The control board of a guided vehicle sits high in the battery bay, above the switchgear, where its plugs can be reached from the top. It needs a support on the bay's front wall. Depth is measured from that wall's inner face, height from the floor, x from the centreline.

- Board: 170 × 100 mm, its underside at height 225, its centre 63 mm from the wall. Six holes at x = −80, 0 and 80, 18 and 108 mm from the wall.
- Wall: M4 threads at x = ±60, height 186.
- Switchgear below reaches height 116.
- The battery, 155 mm from the wall, lifts straight up.
- Fuses from x = 105 outward must stay reachable.
- Pushing in a plug: 50 N at the edge away from the wall.
- Quantity: 150 a year.

One wall and one level board call for a simple angle: a shelf with a leg turned down to the wall threads. It is 2 mm S235, laser-cut with one fold.

The shelf is 180 wide and 120 deep, so it backs the whole board, leaves the fuses open from above and stays 35 mm from the battery's path. Its top is at height 215, which gives 10 mm under the board for solder joints. Six 4.2 mm holes take pressed-in standoffs, so the board screws down from above without nuts.

The leg is 39 mm high, with two 5 mm holes for the M4 screws, and ends 60 mm above the switchgear. A 50 N push at the edge away from the wall bends the fold with 5.9 N m over 180 × 2²/6 = 120 mm³, or 49 MPa. The leg levers on its lower edge, 10 mm below the screws, so each screw pulls about 295 N, which an M4 carries easily.

The part in build123d (millimetres):

```python
"""Board tray. The wall's inner face is at y = -165, with the bay toward +y; z is the height from the floor."""

from build123d import *

CLEAR = {3: 3.4, 4: 4.5, 5: 5.5, 6: 6.6, 8: 9, 10: 11}  # ISO 273 medium
THIN = 2
FRAME_T = 4
BAY_Y = 169
SHELF_Z, SHELF_W, SHELF_SCREW = 215, 180, (60, 186)
SHELF_FOLD = [(-45, SHELF_Z), (-BAY_Y + FRAME_T, SHELF_Z), (-BAY_Y + FRAME_T, SHELF_SCREW[1] - 10)]
BOARD_Y = -102
BOARD_HOLES = [(x, y) for x in (-80, 0, 80) for y in (-45, 45)]
HIGH = (Align.CENTER, Align.CENTER, Align.MAX)
UP = (0, 0, 1)
BACK = (0, 1, 0)
SIGNS = (1, -1)


def facing(x, y, z, way=UP):
    """A place whose z axis points along way."""
    return Plane((x, y, z), z_dir=way).location


def level(points, z, way=UP):
    return [facing(x, y, z, way) for x, y in points]


def inset(path, t):
    """The line that runs t to the left of path."""
    ways = [(Vector(b) - Vector(a)).normalized() for a, b in zip(path, path[1:])]
    left = [Vector(-w.Y, w.X) for w in ways]
    return [tuple(Vector(p) + (a + b) * (t / (1 + a.dot(b))))[:2] for p, a, b in zip(path, [left[0], *left], [*left, left[-1]])]


def folded(path, t):
    """Section of a bent sheet: path is one face, and the metal lies to its left."""
    other = inset(path, t)
    with BuildSketch() as section:
        Polygon(*path, *other[::-1], align=None)
        for a, b, c, opposite in zip(path, path[1:], path[2:], other[1:]):
            turns_left = (Vector(b) - Vector(a)).cross(Vector(c) - Vector(b)).Z > 0
            for point, radius in zip((opposite, b) if turns_left else (b, opposite), (t, 2 * t)):
                fillet(section.vertices().sort_by_distance(point)[0], radius)
    return section.sketch


def holes(places, d, depth):
    """Holes that start at the places and run against their z axes."""
    with Locations(*places):
        Cylinder(d / 2, depth, align=HIGH, mode=Mode.SUBTRACT)


SHELF_THREADS = [facing(s * SHELF_SCREW[0], -BAY_Y + FRAME_T, SHELF_SCREW[1], BACK) for s in SIGNS]

with BuildPart() as part:
    extrude(Plane.YZ * folded(SHELF_FOLD, THIN), SHELF_W / 2, both=True)
    holes([p * Pos(0, 0, THIN) for p in SHELF_THREADS], CLEAR[4] + 0.5, THIN)
    holes(level([(x, BOARD_Y + y) for x, y in BOARD_HOLES], SHELF_Z), 4.2, THIN)

result = part.part
```
